A linear axis is driven by a motor folded back beside its screw, with a toothed belt between them. This part carries the motor and encloses the belt. Datum: the screw's axis, in the end block's outer face; depths outward.

- End block: four M4 threads on 33 across × 23 along; a centring spigot 26 across, 4 high.
- Motor: axis 103.5 mm from the screw, on the block's side of the face. Flange 58 square, pilot 40 × 2.5, four screws on a 63 circle, mass 1.8 kg. It must shift 1.5 mm either way to tension the belt.
- Two pulleys with 38 mm flanges turn at 6,780 rpm, between depths 5.5 and 25; the flanges start at depth 6.
- Peak belt force 123 N.
- A folded lid of 1 mm sheet, 64.5 wide with 13 mm sides, closes the front flush. Flat caps close the ends.
- Chips around it; 1,500 a year.

A floor with two walls is a channel, so I extrude it in 6063-T6 and saw it to 177 mm. The mounting face and both pilots are then milled in one set-up, which keeps the shafts parallel.

The floor is 5 mm thick. The screws to the end block lie partly under the pulley's flange, at depth 6. Button heads sunk 2.2 mm finish flush with the floor and clear it by 1 mm; standing heads would hit it.

For tensioning, the motor's pilot sits in a slot 40.1 wide with 3 mm of travel, and its screws in slots of the same travel. The pilot slot's flanks still guide the motor sideways.

The walls are 52 mm apart and 6.25 thick. Near the front they step in by 1.4 mm, so the lid's sides lie flush. That still leaves 4.85 mm for the lid's M2.5 threads; those for the caps go into the ends at the foot of the step. The depth of 36.5 leaves 11.5 mm unused in front of the pulleys.

The model, in FreeCAD:

```python
"""Belt housing. The origin is on the screw's axis, in the face that meets the drive block."""

import math
import FreeCAD as App
import Part
from FreeCAD import Vector

CORE = {2.5: 2.05, 3: 2.5, 4: 3.3}
CLEAR = {2.5: 2.9, 3: 3.4, 4: 4.5}  # ISO 273 medium
RUN_OUT = 1.5  # drilled below a tapped length
LEAD_IN = 0.3
DIE_R = 0.4  # corners of extrusions
STOCK = 0.3  # left on extrusions where they are milled
SHEET = 1
FACE_HOLES = (33, 23)
HOUSING_L, HOUSING_W, HOUSING_DEPTH, HOUSING_TOP, HOUSING_BEVEL = 177, 64.5, 36.5, 27, 3
HOUSING_BASE, HOUSING_ROOM = 5, 52
HOUSING_SINK_D, HOUSING_GRIP = 8, 2.8
LID_SKIRT = 13
LID_R = 1
LID_PLAY = 0.4
LID_SCREW_Y, LID_SCREW_PITCH, LID_THREAD = 28.2, 150, 6.5
CAP_SCREW_AT = 23
CAP_SCREW_Y = 28.2
SPIGOT_D = 26
CENTRES, TENSION = 103.5, 1.5  # shaft to shaft, and the motor's shift each way
PILOT_SLOT_W = 40.1  # for the motor's pilot
MOTOR_PCD = 63
MOTOR_BOLTS = MOTOR_PCD * math.cos(math.radians(45))
SIDES = (1, -1)
UP = Vector(0, 0, 1)
DOWN = Vector(0, 0, -1)


def grid(pitch_a, pitch_b, count_a=2, count_b=2):
    return [((i - (count_a - 1) / 2) * pitch_a, (k - (count_b - 1) / 2) * pitch_b) for i in range(count_a) for k in range(count_b)]


FACE_SCREWS = grid(*FACE_HOLES)
MOTOR_SCREWS = [(a, b - CENTRES) for a, b in grid(MOTOR_BOLTS, MOTOR_BOLTS)]
LID_SCREWS = grid(2 * LID_SCREW_Y, LID_SCREW_PITCH)
CAP_SCREWS = [(s * CAP_SCREW_Y, CAP_SCREW_AT) for s in SIDES]
HOUSING_MID = HOUSING_TOP - HOUSING_L / 2


def both_halves(half):
    """The outline whose right half is given from the bottom up."""
    return half + [(-a, b) for a, b in reversed(half)]


def hole(origin, inward, d, depth, lead_in=0):
    tools = [Part.makeCylinder(d / 2, depth, origin, inward)]
    if lead_in:
        tools.append(Part.makeCone(d / 2 + lead_in, d / 2, lead_in, origin, inward))
    return tools


def tapped_hole(origin, inward, m, depth):
    return hole(origin, inward, m, depth) + hole(origin, inward, CORE[m], depth + RUN_OUT)


def tension_slot(x, y, width):
    r = width / 2
    low, high = y - TENSION, y + TENSION
    wire = Part.Wire([
        Part.LineSegment(Vector(x + r, low, 0), Vector(x + r, high, 0)).toShape(),
        Part.Arc(Vector(x + r, high, 0), Vector(x, high + r, 0), Vector(x - r, high, 0)).toShape(),
        Part.LineSegment(Vector(x - r, high, 0), Vector(x - r, low, 0)).toShape(),
        Part.Arc(Vector(x - r, low, 0), Vector(x, low - r, 0), Vector(x + r, low, 0)).toShape(),
    ])
    return Part.Face(wire).extrude(Vector(0, 0, HOUSING_BASE))


def housing_section():
    side, room, step = HOUSING_W / 2, HOUSING_ROOM / 2, HOUSING_DEPTH + SHEET - LID_SKIRT - LID_PLAY
    rebate = side - SHEET - LID_PLAY
    outline = both_halves([(side - HOUSING_BEVEL - STOCK, -STOCK), (side, HOUSING_BEVEL), (side, step), (rebate, step), (rebate, HOUSING_DEPTH - LID_R),
                           (rebate - LID_R, HOUSING_DEPTH), (room, HOUSING_DEPTH), (room, HOUSING_BASE)])
    points = [Vector(x, HOUSING_MID - HOUSING_L / 2, z) for x, z in outline]
    return Part.Face(Part.makePolygon(points + points[:1]))


housing = housing_section().extrude(Vector(0, HOUSING_L, 0))
housing = housing.makeFillet(DIE_R, [e for e in housing.Edges if abs(e.Length - HOUSING_L) < 0.001])
housing = housing.cut(Part.makeBox(2 * HOUSING_W, 2 * HOUSING_L, 2 * STOCK, Vector(-HOUSING_W, HOUSING_MID - HOUSING_L, -2 * STOCK)))

cuts = hole(Vector(0, 0, 0), UP, SPIGOT_D, HOUSING_BASE, LEAD_IN)
for x, y in FACE_SCREWS:
    cuts += hole(Vector(x, y, HOUSING_BASE), DOWN, HOUSING_SINK_D, HOUSING_BASE - HOUSING_GRIP)
    cuts += hole(Vector(x, y, HOUSING_BASE), DOWN, CLEAR[4], HOUSING_BASE)
# the motor shifts in these to tension the belt
cuts.append(tension_slot(0, -CENTRES, PILOT_SLOT_W))
for x, y in MOTOR_SCREWS:
    cuts.append(tension_slot(x, y, CLEAR[4]))
for x, y in LID_SCREWS:
    cuts += tapped_hole(Vector(x, HOUSING_MID + y, HOUSING_DEPTH), DOWN, 2.5, LID_THREAD)
for s in SIDES:
    for x, z in CAP_SCREWS:
        cuts += tapped_hole(Vector(x, HOUSING_MID + s * HOUSING_L / 2, z), Vector(0, -s, 0), 2.5, LID_THREAD)
for tool in cuts:
    housing = housing.cut(tool)

result = housing.removeSplitter()
Part.show(result)
```
